Seven upright servos, six for the legs and one for the tail of a classroom walking robot, hang by their horns from this upper deck. Measured from the body's centre (x forward, y left, mm), the horns lie at (±95, ±75), (0, ±75) and (−118.5, 0), each 20 mm across and 3 mm thick with four tapped M3 holes on a 14 mm circle and a centre screw; the hole crosses are turned −20° at left front and right rear, +20° at right front and left rear, and 45° at the tail, and each horn brings up to 0.92 N m and 23 N sideways. M3 screws at x 98.3 and 106.3, y ±16 hold the head's servo, a cover with M3 screws at (0, ±57) stands on top, its foot at y ±51.5 amidships, ±34 at x ±47.5, ±47.5 at x 85, ±46.5 at x −82.5 and ending at x 100 and −104, and servo plugs rise 2 mm above the deck's underside beneath it; 50 decks a year.

The horns set the thickness: an M3 x 10 screw passes 6 mm of plate and fills the 3 mm horn. At 0.92 N m each of the four screws pushes with 0.92 / (4 x 0.007) = 33 N, and its share of the sideways load adds up to 23 / 4 = 6 N: together 39 N, which is 39 / (3 x 6) = 2.2 MPa on the hole. An 8 mm hole in the middle lets a driver reach the centre screw.

PLA, printed flat on the top face, suits a plate in which every cut goes straight through. Lobes of 14.3 mm radius surround the hip horns, with hollow arcs between them.

The large opening follows the cover's foot, 2.2 mm inside it but only 1.1 mm at the blunt corners by the front hips, so the plugs can rise into it and their leads on into the cover, while its edge still rests on the plate. The strip between opening and outer edge is 19.4 mm at its narrowest between neighbouring hips. The two cover screws go into heat-set inserts in 4 mm holes, 5.7 mm from the opening.

The part in build123d (millimetres):

```python
"""Top plate."""

from math import atan2, degrees, hypot, sqrt
from build123d import *

ON_BASE = (Align.CENTER, Align.CENTER, Align.MIN)
LEFT, RIGHT = 1, -1
M3_CLEAR = 3.3
INSERT_D = 4
HORN_CIRCLE = 14
HORN_ACCESS = 8
PLATE_T = 6
HIP_PITCH, HIP_Y, HIP_SPLAY, TAIL_X = 95, 75, 20, -118.5
LOBE_R, NOSE_LOBE, TAIL_LOBE = 14.3, 106.2, -114.7
BAY_R = (70, 34.4, 34.4, 50)  # the hollows between the lobes, from nose to tail
COVER_MARGIN = (18.5, 17.2, 17.2, 20.5)  # from each hollow to the foot of the cover
COVER_WALL = 1.6
COVER_WAIST = 51.5
FLUTE_R, FLUTE_DEPTH = 4, 1.5  # grooves in the cover's sides, beside its two screws; the opening leaves them out
EAR_Y = 57
EAR_HOLES = [(0, EAR_Y), (0, -EAR_Y)]
ADAPTER_HOLES = [(x, y) for x in (98.3, 106.3) for y in (16, -16)]


def add_pair(a, b, k=1):
    return tuple(p + k * q for p, q in zip(a, b))


def horn_holes(turn=0):
    """Sketch of the four bolt holes of a round horn, and the way to its centre screw."""
    with BuildSketch() as holes:
        Circle(HORN_ACCESS / 2)
        with PolarLocations(HORN_CIRCLE / 2, 4, turn):
            Circle(M3_CLEAR / 2)
    return holes.sketch


LOBES = [(NOSE_LOBE, 0), (HIP_PITCH, HIP_Y), (0, HIP_Y), (-HIP_PITCH, HIP_Y), (TAIL_LOBE, 0)]
HIPS = [(row * HIP_PITCH, side * HIP_Y, side * (90 - row * HIP_SPLAY)) for side in (LEFT, RIGHT) for row in (1, 0, -1)]


def bay_centre(k):
    """Centre of the hollow that touches lobes k and k + 1."""
    a, b = Vector(LOBES[k]), Vector(LOBES[k + 1])
    rise = sqrt((BAY_R[k] + LOBE_R) ** 2 - (b - a).length ** 2 / 4)
    return (a + b) / 2 + (b - a).normalized().cross(Vector(0, 0, 1)) * rise


def plate_outline():
    def touch(lobe, bay):
        return Vector(LOBES[lobe]) + (bay_centre(bay) - Vector(LOBES[lobe])).normalized() * LOBE_R

    with BuildSketch() as outline:
        with BuildLine():
            RadiusArc((NOSE_LOBE + LOBE_R, 0), touch(0, 0), -LOBE_R)
            for k, radius in enumerate(BAY_R):
                RadiusArc(touch(k, k), touch(k + 1, k), radius)
            for k in (1, 2, 3):
                ThreePointArc(touch(k, k - 1), add_pair(LOBES[k], (0, LOBE_R)), touch(k, k))
            RadiusArc(touch(4, 3), (TAIL_LOBE - LOBE_R, 0), -LOBE_R)
            mirror(about=Plane.XZ)
        make_face()
    return outline.sketch


def star(inset, slope, base, height):
    """The plan of the cover, inset from its foot, with walls that lean in by slope."""
    with BuildPart() as solid:
        with BuildSketch(Plane.YZ) as section:
            Polygon(*[(side * (COVER_WAIST - inset - slope * z), z) for side, z in ((1, base), (1, height), (-1, height), (-1, base))], align=None)
        extrude(section.sketch, -TAIL_LOBE, both=True)
        for k, margin in enumerate(COVER_MARGIN):
            centre, radius = bay_centre(k), BAY_R[k] + margin + inset
            with Locations((centre.X, centre.Y, base), (centre.X, -centre.Y, base)):
                if slope:
                    Cone(radius + slope * base, radius + slope * height, height - base, align=ON_BASE, mode=Mode.SUBTRACT)
                else:
                    Cylinder(radius, height - base, align=ON_BASE, mode=Mode.SUBTRACT)
        if slope:
            lean = degrees(atan2(slope, 1))
            with Locations(*[Pos(0, side * COVER_WAIST) * Rot(side * lean, 0, 0) * Pos(0, side * (FLUTE_R - FLUTE_DEPTH)) for side in (LEFT, RIGHT)]):
                Cylinder(FLUTE_R + inset / hypot(1, slope), 3 * height, mode=Mode.SUBTRACT)
    return solid.part.solids().sort_by(SortBy.VOLUME)[-1]


with BuildPart() as plate:
    with BuildSketch():
        add(plate_outline())
        for x, y, turn in [*HIPS, (TAIL_X, 0, 45)]:
            with Locations((x, y)):
                add(horn_holes(turn), mode=Mode.SUBTRACT)
        with Locations(*ADAPTER_HOLES):
            Circle(M3_CLEAR / 2, mode=Mode.SUBTRACT)
        with Locations(*EAR_HOLES):
            Circle(INSERT_D / 2, mode=Mode.SUBTRACT)
    extrude(amount=PLATE_T)
    add(star(COVER_WALL + 0.6, 0, 0, PLATE_T), mode=Mode.SUBTRACT)

result = plate.part
```
